- Mounts a camera in a dry underwater housing, and carries a compass board ahead of it.
- Datum: centre of the camera's back face; x to port, z up, distances ahead of that face, in mm.
- Camera: 62 g, case 40 wide and 30 high, reaching 28 ahead. Two M3 threads at x ±14 in the back face. A plug, 8 x 3, leaves aft at z 3.5; another socket sits under the case, below z -15, and must stay free.
- Housing: two M3 threads at x ±31, z 0, in faces level with the camera's back.
- Compass board: 32 x 13 x 1.6, fixed at x ±12, 35.5 ahead, underside at z 10.4. The lens barrel below it reaches z 8. Nothing magnetic may be near.
- The vehicle works in any attitude and gets knocked.
- 3,000 a year.

Aluminium leaves the compass alone, and flat sheet reaches all the points, so this is one laser-cut piece of 1.5 mm 5052 with two bends. No die is needed.

The plate lies across the camera's back, 70 mm wide, and narrows toward top and bottom. Four 3.4 mm holes in one row take the M3 screws: the inner two hold the camera, the outer two hold the plate to the housing. A 14 mm hole in the middle passes the plug. The lower edge stops at z -13, clear of the socket beneath.

From the upper edge two prongs, 12 mm wide, bend forward and run 1.5 mm above the case. Their 4.2 mm holes, 35.5 mm ahead, take pressed-in standoffs of 6 mm. These hang down in front of the case and set the board between prongs and lens barrel.

The part in CadQuery (millimetres):

```python
"""Camera bracket. The origin is the brief's datum, but here y runs down and z aft; x is to port.

CAMERA_Y and the last figure of COMPASS_BOARD count aft from the vehicle's nose.
"""

import math
import cadquery as cq

CAMERA_Y, CAMERA_TOP, CAMERA_SCREW_X, BRACKET_SCREW_X = 66, 15, 14, 31
PRONG_X, PRONG_W, PRONG_L = 12, 12, 40
TRAY_T = 1.5
COMPASS_BOARD = (32, 13, 30.5)
SIDES = (1, -1)


def both_sides(half):
    return half + [(-x, y) for x, y in half[::-1]]


TAB_CORNER = 3


def bracket_outline():
    return both_sides([(20, -CAMERA_TOP), (35, -4), (35, 4), (20, 13)])


def bracket_prong():
    """A prong that reaches forward over the camera, and carries the compass over its lens."""
    outer = radius + thick
    c = math.sqrt(0.5)
    y, z = -CAMERA_TOP, -radius  # the bend's centre
    tip = z - PRONG_L
    return (
        cq.Workplane("YZ", origin=(PRONG_X, 0, 0))
        .moveTo(y, z + radius)
        .lineTo(y, z + outer)
        .threePointArc((y - outer * c, z + outer * c), (y - outer, z))
        .lineTo(y - outer, tip)
        .lineTo(y - radius, tip)
        .lineTo(y - radius, z)
        .threePointArc((y - radius * c, z + radius * c), (y, z + radius))
        .close()
        .extrude(PRONG_W / 2, both=True)
        .faces("<Z")
        .edges("|Y")
        .fillet(TAB_CORNER)
        .faces("<Y")
        .workplane(origin=(PRONG_X, 0, z))
        .center(0, -(CAMERA_Y - TRAY_T - COMPASS_BOARD[2]))
        .hole(4.2)
    )


thick = TRAY_T
radius = TRAY_T

sheet = (
    cq.Workplane("XY")
    .polyline(bracket_outline())
    .close()
    .extrude(thick)
    .cut(cq.Workplane("XY").circle(14 / 2).extrude(thick))
    .cut(
        cq.Workplane("XY")
        .pushPoints([(s * x, 0) for x in (CAMERA_SCREW_X, BRACKET_SCREW_X) for s in SIDES])
        .circle(3.4 / 2)
        .extrude(thick)
    )
)

prong = bracket_prong()

result = sheet.union(prong).union(prong.mirror("YZ"))
```
